Each suspension arm of a tracked mine robot swings on a greased pivot. This cover closes the pivot's outer end. The robot has eight, so 320 are needed a year. Heights are from the outer face of the arm's boss, on the pivot's axis, in mm.

- The boss is 88 across, with four M5 threads, 11 deep, on a 66 circle.
- A bush flange, 46 across, stands 4 proud of the boss.
- The fixed pivot pin ends at 8.6. Its retaining ring reaches 39 across. The cover turns with the arm and must touch neither.
- Grease comes out of the pin's end, and must be turned back into the bush.
- Stones, mud and water strike it from outside; no screw head may stand out.

The inside follows from what it covers. A recess 50 across clears the bush flange by 2 mm all round, and at 9.5 deep it clears the pin's end by 0.9. That small space fills with grease, which then turns back through the bush.

Outside, the cap is a plain disc, 90 across and 12 high, with chamfered edges. The M5 heads sink into counterbores 5.5 deep, so they lie 0.5 below the face. That leaves 6.5 mm of steel under each head and 3 mm between counterbore and recess. The roof over the recess is 2.5 mm.

It is turned from C45 bar and drilled. A few hundred a year would not repay a forging or casting tool for such a simple round shape. Nickel plating keeps rust off the face and the screw seats.

The part in build123d (millimetres):

```python
"""Pivot cap."""

import math
from build123d import *

CLEAR = {3: 3.4, 4: 4.5, 5: 5.5, 6: 6.6, 8: 9, 10: 11, 12: 13.5}  # ISO 273 medium
COUNTERBORE = {4: 8, 5: 10, 6: 11, 10: 18}
CHAMFER = 0.5


def circle_of(count, diameter, start=0):
    """Evenly spaced points on a pitch circle."""
    return [(diameter / 2 * math.cos(a), diameter / 2 * math.sin(a)) for a in (math.radians(start + 360 * k / count) for k in range(count))]


PIVOT_PCD = 66
PIVOT_CAP_H = 12
PIVOT_CAP = [(50, 0), (90, 0, 1.5), (90, PIVOT_CAP_H, 1), (0, PIVOT_CAP_H), (0, 9.5), (50, 9.5)]


def outline(corners):
    """A face through corners (x, y); a third value chamfers that corner, or rounds it if it is negative."""
    points, runs = [Vector(c[:2]) for c in corners], []
    for k, (corner, p) in enumerate(zip(corners, points)):
        size = corner[2] if len(corner) > 2 else 0
        back, ahead = (points[k - 1] - p).normalized(), (points[(k + 1) % len(points)] - p).normalized()
        half = math.radians(back.get_angle(ahead)) / 2
        leg = size if size >= 0 else -size / math.tan(half)
        crown = [p - (back + ahead).normalized() * size * (1 / math.sin(half) - 1)] if size < 0 else []
        runs.append([p + back * leg, *crown, p + ahead * leg] if size else [p])
    edges = []
    for run, following in zip(runs, runs[1:] + runs[:1]):
        if len(run) > 1:
            edges.append(Edge.make_three_point_arc(*run) if len(run) == 3 else Edge.make_line(*run))
        edges.append(Edge.make_line(run[-1], following[0]))
    face = Face(Wire(edges))
    return face if face.normal_at().Z > 0 else -face


def section(corners, edge=CHAMFER):
    """Half the section of a turned piece, from corners (diameter, z) that run anticlockwise; square outer corners are chamfered."""
    points, out = [Vector(c[0] / 2, c[1]) for c in corners], []
    for k, (corner, p) in enumerate(zip(corners, points)):
        a, b = p - points[k - 1], points[(k + 1) % len(points)] - p
        square = p.X > 0 and a.normalized().cross(b.normalized()).Z > 0.999
        out.append((p.X, p.Y, corner[2] if len(corner) > 2 else min(edge, 0.3 * a.length, 0.3 * b.length) * square))
    return Plane.XZ * outline(out)


def turned(corners, edge=CHAMFER, mode=Mode.ADD):
    revolve(section(corners, edge), Axis.Z, mode=mode)


def at_height(points, z):
    return Locations(*[(x, y, z) for x, y in points])


corners = PIVOT_CAP
pcd = PIVOT_PCD
screw = 5
high = PIVOT_CAP_H

with BuildPart() as cap:
    turned(corners)
    with at_height(circle_of(4, pcd), high):
        CounterBoreHole(CLEAR[screw] / 2, COUNTERBORE[screw] / 2, screw + 0.5)

result = cap.part
```
